A 5 mm round signal cable leaves a servo motor through a moulded outlet block, and this part must seal it there and take its pull. Heights are from the flat rubber gasket on which it stands. The block's front wall is 1.8 mm thick and has an arched opening: a half round of 3.35 mm radius centred at 3.5, with sides running down to 6.9 mm apart. Behind the wall is a chamber 17.4 mm wide, 7.1 mm high and 2.0 mm long, which then narrows to a 7.2 mm channel for the cores. The block is screwed down over the part from above. IP55 is required, at up to 100 °C and with occasional oil. 30,000 a year, one a motor.

Sealing here means squeezed rubber, so the neck's arch and the collar's height are a little larger than their room. The neck has a 3.5 mm radius against the opening's 3.35, and is as long as the wall is thick. The collar is 7.4 mm high in a 7.1 mm chamber. Screwing the block down closes both.

The bore is 4.8 mm and grips the 5 mm jacket, which is also bonded in, so a pull on the cable goes into the rubber. The collar passes it on: it is 10 mm wide, about 1.5 mm more than the opening on each side, and bears on the inside of the wall. At 2 mm long it fills the chamber, so it can't slide back either.

Nitrile takes the oil. The solid shape with one straight bore is simple to compression mould.

The model, in FreeCAD:

```python
"""Encoder grommet."""

import FreeCAD as App
import Part
from FreeCAD import Vector

PEDESTAL_TOP = 29
BLOCK_WALL = 1.8
GROMMET_WALL, GROMMET_SQUEEZE, GROMMET_GRIP = 1, 0.3, 0.2
ENCODER_BLOCK = dict(at=104.7, seat=PEDESTAL_TOP, length=15.4, height=8.3, roof=1.2, nose_w=21, nose_l=5.6, back=1.3, screw=11.5, cable=5)


def cable_height(block):
    return block["cable"] / 2 + GROMMET_WALL


def grommet_neck(block, squeeze):
    """The arch of the grommet's neck, standing on the gasket."""
    h = cable_height(block)
    r = h - squeeze
    arch = Part.Arc(Vector(r, 0, h), Vector(0, 0, h + r), Vector(-r, 0, h)).toShape()
    foot = Part.makePolygon([Vector(-r, 0, h), Vector(-r - 0.1, 0, 0), Vector(r + 0.1, 0, 0), Vector(r, 0, h)])
    return Part.Face(Part.Wire([arch] + foot.Edges))


block = ENCODER_BLOCK

# The cable's jacket is bonded into the bore
collar_l = block["nose_l"] - 2 * BLOCK_WALL
neck = grommet_neck(block, 0).extrude(Vector(0, BLOCK_WALL, 0))

collar_w = block["cable"] + 5 * GROMMET_WALL
collar_h = block["height"] - block["roof"] + GROMMET_SQUEEZE
collar = Part.makeBox(collar_w, collar_l, collar_h, Vector(-collar_w / 2, BLOCK_WALL, 0))
collar = collar.makeFillet(0.5, [e for e in collar.Edges if e.BoundBox.YLength > collar_l / 2])

bore = Part.makeCylinder((block["cable"] - GROMMET_GRIP) / 2, block["nose_l"], Vector(0, 0, cable_height(block)), Vector(0, 1, 0))

rubber = neck.fuse(collar).removeSplitter().cut(bore)

result = rubber
Part.show(result)
```
